Mill scale and dust fall on the greased ways that guide a press brake's ram. We want a wiper on top of each of the four guide blocks, to keep this dirt away from the bronze pads inside.

The way is a fixed upright steel bar, 40 mm thick, with 1.5 chamfers along its upright corners. The block reaches round its inner edge and slides on both faces; the two lower blocks slide on that edge too. Measured outboard from the edge:

- The block's mouth is 54 wide, centred on the way. Its root lies 10 inboard, and its tips end 75 outboard.
- Two M5 threads in the block's top lie 33 outboard, 74 apart across the way.
- Beyond 80 outboard, a fixed plate stands behind the way.

The way is bolted down along its outer part, so nothing can close round it. The ram travels 260 mm at up to 100 mm/s, with about 0.03 mm of play at the faces and 0.15 at the edge. One end of the ram may lead by 10, which shifts the upper wipers by up to 2.4 toward the edge or away from it. Mineral grease is always present. Make it for 600 pieces a year.

The wiper has to touch three faces, stand grease and give a little as the ram moves in its play. NBR does this. It is cut by laser from 5 mm sheet, which needs no mould for 600 a year.

The shape is a flat U, 100 x 90. Its slot is 39 wide and 74 deep, which presses the rubber on the way by 0.5 at each face and 1 at the edge. The outer end is open, because the way is held there. It stops level with the block's tips, 5 short of the fixed plate.

The block's mouth is wider than the way. The rubber therefore overhangs the steel by 7.5 on each face and 11 at the edge, and these free lips can flex.

Two 5.5 holes take the M5 screws. They lie 17.5 from the slot, so the screws press on supported rubber and leave the lips free. The piece is symmetrical across the way and fits either side of the machine.

Laser-cut rubber varies by some 0.3, so a slot of the way's own size, 40 wide and 75 deep, can stand off the steel. Square inner corners at best touch the way's chamfers. Both are therefore filled by 1 x 45 degrees, which presses the rubber on by 0.7 there.

The two screws alone leave the closed end of the U loose, and friction lifts it as the ram goes down. We therefore ask the guide blocks' designer to add a 2 mm steel plate on each wiper, under the screw heads. It is a piece of its own, with the wiper's outline and holes, and a slot 54 wide and 85 deep like the block's mouth. M5 x 12 screws then still reach 5 into the block.

Even so, an upper wiper opens by about 1.5 at the edge while the ram leads fully at one end. The upper blocks have no pad there, and the lower wipers, which stay in touch, catch what falls through.

CAD program (OpenSCAD, mm):

```openscad
// Way wiper. Lies on a guide block, against the way's three running faces.
// Drawn where it sits in the machine: x from the machine's middle, y from the bend line, z from the block's mid-height.
// The way's inner edge lies at x = 1045, and outboard is +x.

$fn = 96;
eps = 0.01;

CLEAR = 5.5;  // clearance hole for M5

CYLINDER_SQUARE = 280;
CYLINDER_BACK = CYLINDER_SQUARE / 2;
SEAT_SUNK = 5;
WAY_X = [1045, 1185];
WAY_Y = [105, CYLINDER_BACK + SEAT_SUNK];
GUIDE_HIGH = 140;
GUIDE_END = 1120;
PAD_X = 1078;
WIPER_T = 5;
WIPER_RIM = 25;
WIPER_ROUND = 5;
SCREW_PITCH = 74;
EDGE_SQUEEZE = 1;    // how far the rubber is pressed on the way's inner edge
FACE_SQUEEZE = 0.5;  // and on each of its faces
CORNER_FILL = 1;     // closes the slot's inner corners on the way's chamfers

function about(middle, width) = [middle - width / 2, middle + width / 2];

// A rectangle between two limits on each axis.
module rectangle(x, y) {
    translate([x[0], y[0]])
        square([x[1] - x[0], y[1] - y[0]]);
}

module oblong(x, y, radius) {
    offset(r = radius)
        offset(delta = -radius)
            rectangle(x, y);
}

// The way's section, less the squeeze.
module slot() {
    x = WAY_X[0] + EDGE_SQUEEZE;
    y = [WAY_Y[0] + FACE_SQUEEZE, WAY_Y[1] - FACE_SQUEEZE];
    polygon([[x, y[0] + CORNER_FILL], [x + CORNER_FILL, y[0]], [WAY_X[1], y[0]],
             [WAY_X[1], y[1]], [x + CORNER_FILL, y[1]], [x, y[1] - CORNER_FILL]]);
}

module wiper() {
    translate([0, 0, GUIDE_HIGH / 2])
        linear_extrude(height = WIPER_T)
            difference() {
                oblong([WAY_X[0] - WIPER_RIM, GUIDE_END],
                       [WAY_Y[0] - WIPER_RIM, WAY_Y[1] + WIPER_RIM], WIPER_ROUND);
                slot();
                for (y = about((WAY_Y[0] + WAY_Y[1]) / 2, SCREW_PITCH))
                    translate([PAD_X, y])
                        circle(d = CLEAR);
            }
}

wiper();
```
